- This part takes the pull of an underwater vehicle's tether into the deck, so that no connector carries it.
- Datum: on the deck's flat underside, midway between two M6 screws that stand 30 mm apart along the vehicle.
- The screws are M6 x 40. They come from below, pass the part and a 16 mm polyethylene deck, and take a 1.6 mm washer and a lock nut on top.
- The deck's stern edge is 57 mm aft of the datum. On the centre line it has a notch, whose floor is 47 mm aft of the datum. The notch is 28 mm wide at its floor and 44 mm at its mouth. The tether's shackle must hang clear of the deck there.
- The shackle has a jaw of 8 mm and a 6 mm pin.
- Load: 1,000 N straight astern.
- Permanently wet, in sea water.
- 100 a year.

The pull is in line with the two screws, so a straight bar does the job. It is milled from 12.7 mm flat bar of 316, which needs no coating where a shackle would wear one through.

The bar is 86 mm long and 14 mm deep. That depth leaves the M6 x 40 screws enough length for deck, washer and nut. Its eye lies 56 mm aft of the datum, within the deck's notch and 9 mm beyond its floor. From 46 mm aft the bar is thinned equally on both sides to a 7 mm lug, which enters the 8 mm jaw with 1 mm to spare. The eye is 7 mm for the 6 mm pin.

The weakest section is beside the eye: (14 − 7) × 7 = 49 mm², so 1,000 N gives 20 MPa. At the screw holes it is 12 MPa. The aft corners are rounded to 6.5 mm so that the shackle can swing. Tumbling and passivation finish it.

CAD program (CadQuery, mm):

```python
"""Tether anchor. A tow bar with an eye for the tether grip's shackle, DIN 82101 size 0.16 (jaw 8) or a 6 mm dee; y points away from the deck."""

import cadquery as cq

CLEAR = {2: 2.2, 2.5: 2.7, 3: 3.4, 4: 4.5, 5: 5.5, 6: 6.6, 8: 9}
SIDES = (-1, 1)  # starboard, port
ANCHOR_SPAN = 30
ANCHOR_T = 12.7
ANCHOR_H = 14
ANCHOR_EYE, ANCHOR_EYE_D, ANCHOR_LUG_T, ANCHOR_SHOULDER = -56, 7, 7, -46  # eye and shoulder are measured from midway between the screws; the eye lies under the deck's notch


fore, aft = ANCHOR_SPAN / 2 + 8, ANCHOR_EYE - ANCHOR_H / 2

anchor = (
    cq.Workplane("XY", origin=(aft, 0, 0))
    .box(fore - aft, ANCHOR_H, ANCHOR_T, centered=(False, False, True))
    .edges("|Z and <X")
    .fillet(6.5)
    .edges("|Z and >X and >Y")
    .fillet(1.5)
)

cheeks = (
    cq.Workplane("XY")
    .pushPoints([(ANCHOR_SHOULDER - ANCHOR_SPAN, 0, s * (ANCHOR_T + ANCHOR_LUG_T) / 2) for s in SIDES])
    .box(ANCHOR_SPAN, ANCHOR_H, ANCHOR_T, centered=(False, False, True))
)
eye = (
    cq.Workplane("XY")
    .center(ANCHOR_EYE, ANCHOR_H / 2)
    .circle(ANCHOR_EYE_D / 2)
    .extrude(ANCHOR_T, both=True)
)
screws = (
    cq.Workplane("XZ")
    .pushPoints([(s * ANCHOR_SPAN / 2, 0) for s in SIDES])
    .circle(CLEAR[6] / 2)
    .extrude(-ANCHOR_H)
)

result = anchor.cut(cheeks).cut(eye).cut(screws)
```
